Please design the trim that frames the right headlamp of a patrol robot and ties it visually to the grille. It carries no load.

Datum: floor, centre plane and drive axle. At 351 mm height:
- The nose is 466 mm ahead on the centreline, bowed to a 3,000 mm radius and leaning back 16 degrees.
- The flank is 265 mm out abreast of the axle. It leans in 4 degrees and narrows 3 degrees to the rear.
- A 68 mm corner radius joins them, about an axis 217 mm out and 390 mm ahead.
- The lamp's centre is 245 mm out and 452 mm ahead, turned 24 degrees outward and square to the shell. Its lens is 50 × 40 mm with 7 mm corners, and stands 5 mm off the shell.

The grille's edge runs from 156 mm out at 327 mm height to 187 mm out at 379 mm. Sonars below reach up to 287 mm. The shell is painted ABS and may not be drilled. Fifty a year.

The back must lie on a bowed nose, a tight corner and a leaning flank at once. Sheet would need a bending form of its own, and a mould would not pay for 50 a year. Printing in PA12 gives the curve directly, and filling and paint hide the grain.

The bezel is a skin that follows the shell at a constant offset. Its back leaves 0.05 mm for adhesive, and its front lies 4.5 mm out, so the lens stands about 0.5 mm proud and is not shaded. The lens opening is 0.3 mm larger all round.

The outline is drawn as seen from 45 degrees, where nose and flank show equally. It is about 220 mm across and lies between about 322 and 438 mm high. The inner end slants with the grille's edge and stays clear of it. The outer end sweeps up along the flank. Bonding over the whole back needs no screws through the shell.

The model, in CadQuery:

```python
"""Lamp bezel right."""

import math
import cadquery as cq


def tan(angle):
    return math.tan(math.radians(angle))


def cos(angle):
    return math.cos(math.radians(angle))


def sin(angle):
    return math.sin(math.radians(angle))


BOND = 0.05
SILL_Z = 138
FLANK_X, FLANK_TAPER, FLANK_LEAN = 280, 3, 4  # half width at the axle and sill; degrees inward to the rear and upward
NOSE_LEAN = 16
TAIL_LEAN = 25
CREASE = (-496, 246)
RUMP = (418, 241)
NOSE_BOW = 3000
NOSE_R = 68
TAIL_R = 80
HEADLAMP_TURN = 24
HEADLAMP_Z = 351
HEADLAMP_LENS = (50, 40)
BEZEL_T = 4.5
BEZEL = [(-217, 323, 3), (-130, 321, 120), (-69, 347, 8), (-57, 384, 8), (-5, 415, 3), (3, 440, 2), (-110, 381, 150), (-184, 378, 3)]  # seen from 45 degrees: across, z, radius


def rounded(corners):
    """A sketch through (u, v, radius) corners."""
    points = [(u, v) for u, v, r in corners]
    shape = cq.Sketch().polygon(points + points[:1])
    for u, v, r in corners:
        shape.reset().vertices(cq.selectors.NearestToPointSelector((u, v, 0))).fillet(r)
    return shape.reset()


def flank_x(y, z, inset=0):
    return FLANK_X - tan(FLANK_TAPER) * y - tan(FLANK_LEAN) * (z - SILL_Z) - inset * math.hypot(1, tan(FLANK_TAPER), tan(FLANK_LEAN))


def nose_y(z, inset=0):
    """The straight part of the nose."""
    return CREASE[0] + tan(NOSE_LEAN) * (z - CREASE[1]) + inset / cos(NOSE_LEAN)


def tail_y(z, inset=0):
    """The straight part of the tail."""
    return RUMP[0] - tan(TAIL_LEAN) * (z - RUMP[1]) - inset / cos(TAIL_LEAN)


def corner_centres(z, inset, front, back):
    """Centres of the nose's bow and of the left front and rear corners, at height z."""
    out = cq.Vector(cos(FLANK_TAPER), sin(FLANK_TAPER), 0)
    along = cq.Vector(-sin(FLANK_TAPER), cos(FLANK_TAPER), 0)
    hub = cq.Vector(0, front + NOSE_BOW - inset, z)
    gap = (cq.Vector(flank_x(0, z, inset), 0, z) - hub).dot(out) - (NOSE_R - inset)
    rear_y = back - (TAIL_R - inset)
    rear = cq.Vector(flank_x(rear_y, z, inset) - (TAIL_R - inset) / cos(FLANK_TAPER), rear_y, z)
    return hub, hub + out * gap - along * math.sqrt((NOSE_BOW - NOSE_R) ** 2 - gap**2), rear


def waterline(z, inset, front, back):
    """The body's outline at height z: bowed nose, round corners, straight flanks and tail."""
    hub, fore, aft = corner_centres(z, inset, front, back)
    out = cq.Vector(cos(FLANK_TAPER), sin(FLANK_TAPER), 0)
    ahead, astern = (fore - hub).normalized(), cq.Vector(0, 1, 0)
    a = [fore + way * (NOSE_R - inset) for way in (ahead, (ahead + out).normalized(), out)]
    b = [aft + way * (TAIL_R - inset) for way in (out, (out + astern).normalized(), astern)]
    c, d = ([cq.Vector(-p.x, p.y, z) for p in reversed(points)] for points in (b, a))
    arc, line = cq.Edge.makeThreePointArc, cq.Edge.makeLine
    return cq.Wire.assembleEdges([
        arc(d[2], cq.Vector(0, front, z), a[0]),
        arc(*a),
        line(a[2], b[0]),
        arc(*b),
        line(b[2], c[0]),
        arc(*c),
        line(c[2], d[0]),
        arc(*d),
    ])


def waist(inset, low, high):
    """The body between crease and shoulder, where all its sides run straight."""
    wires = [waterline(z, inset, nose_y(z, inset), tail_y(z, inset)) for z in (low, high)]
    return cq.Workplane(obj=cq.Solid.makeLoft(wires, True))


def on_corner(turn, z):
    """A plane on the left front corner, turned so far from straight ahead."""
    low, high = (corner_centres(h, 0, nose_y(h), tail_y(h))[1] for h in (z, z + 1))
    out = cq.Vector(sin(turn), -cos(turn), 0)
    rise = high - low
    normal = (out - cq.Vector(0, 0, out.dot(rise))).normalized()
    return cq.Plane(origin=low + out * NOSE_R, xDir=rise.cross(normal), normal=normal)


def lens_outline(margin=0):
    width, height = (size + 2 * margin for size in HEADLAMP_LENS)
    return cq.Sketch().rect(width, height).vertices().fillet(7 + margin).reset()


def make_lamp_bezel_left():
    across = cq.Plane(origin=(0, 0, 0), xDir=(1, 1, 0), normal=(1, -1, 0))
    lens = (
        cq.Workplane(on_corner(HEADLAMP_TURN, HEADLAMP_Z))
        .placeSketch(lens_outline(0.3))
        .extrude(15, both=True)
    )
    return (
        cq.Workplane(across)
        .workplane(offset=340)
        .placeSketch(rounded(BEZEL))
        .extrude(200)
        .intersect(waist(-BEZEL_T, 300, 460))
        .cut(waist(-BOND, 290, 470))
        .cut(lens)
    )


result = make_lamp_bezel_left().mirror("YZ")
```
